Job: the pivot on which one folding propeller blade turns. A drone has twelve, so 3,600 are needed a year.

Heights are from the underside of the blade holder.
- Holder: 6 mm of aluminium with a 10.00 mm reamed hole, counterbored from beneath to 13.5 mm wide and 2 mm deep. Its underside lies on the motor.
- Top plate: from 23.4 to 26.4 mm, with an 8 mm reamed hole. An M6 screw from above must hold it down.
- Between them: the blade's eye, bore 10.2 mm, from 8.4 to 22.4 mm, with washers and disc springs of at least 10.2 mm bore.
- The blade pulls sideways with 3.8 kN at full speed. It swings 100 degrees each way, but only when starting and folding.
- Rain, wash water and farm chemicals. Mass counts.

With 3.8 kN across a 17 mm gap, the pin must be held at both ends. Stainless 303 resists the chemicals, gives the blade a smooth journal and turns well in thousands.

From beneath, a 13 mm head sits in the counterbore, 0.5 mm clear of the motor. Next comes a 10.02 mm seat pressed into the holder, then a 9.95 mm journal for the eye. At 23.4 mm a shoulder carries the plate, and a 7.95 mm spigot enters it. The spigot ends 0.2 mm below the plate's top, so the screw clamps the plate.

The M6 thread is 12 mm deep. Below it the bore is opened to 7 mm to save mass. The bending moment is about 13 N m near the middle, where the bored section has 73 mm³: about 180 MPa. Annealed 303 yields near 240 MPa, so a wider bore would not be wise.

CAD program (FreeCAD, mm):

```python
"""Blade bush. The blade's pivot, in double shear: pressed into the holder from beneath and spigoted into the plate, which the screw holds on its shoulder"""

import FreeCAD as App
import Part
from FreeCAD import Vector

STUB_D = 10
HOLDER_T = 6
WASHER_T = 1
ROOT_T = 14
HOLDER_PLATE_T = 3
BUSH_D = STUB_D
BUSH_BORE = 7
BUSH_HEAD_D = 13
BUSH_HEAD_Z = 2
SPIGOT_HOLE = 8
BUSH_THREAD = 12
SPRING_H = 0.7
BOSS_H = 2 * SPRING_H + ROOT_T + 2 * WASHER_T


def half_section(*steps):
    """The section of a round piece, from (diameter, z) corners."""
    points = [Vector(d / 2, 0, z) for d, z in steps]
    return Part.Face(Part.makePolygon(points + points[:1]))


BUSH_SHOULDER, BUSH_FOOT = HOLDER_T + BOSS_H, 0.5
BUSH_TOP = BUSH_SHOULDER + HOLDER_PLATE_T - 0.2
BUSH_OUTSIDE = ((SPIGOT_HOLE - 0.65, BUSH_TOP), (SPIGOT_HOLE - 0.05, BUSH_TOP - 0.3), (SPIGOT_HOLE - 0.05, BUSH_SHOULDER), (BUSH_D - 0.05, BUSH_SHOULDER), (BUSH_D - 0.05, HOLDER_T + 0.5),
                (BUSH_D + 0.02, HOLDER_T), (BUSH_D + 0.02, BUSH_HEAD_Z), (BUSH_HEAD_D, BUSH_HEAD_Z), (BUSH_HEAD_D, BUSH_FOOT))

section = half_section(*BUSH_OUTSIDE, (BUSH_BORE, BUSH_FOOT), (BUSH_BORE, BUSH_TOP - BUSH_THREAD), (6, BUSH_TOP - BUSH_THREAD), (6, BUSH_TOP))  # M6
bush = section.revolve(Vector(0, 0, 0), Vector(0, 0, 1), 360)

result = bush
Part.show(result)
```
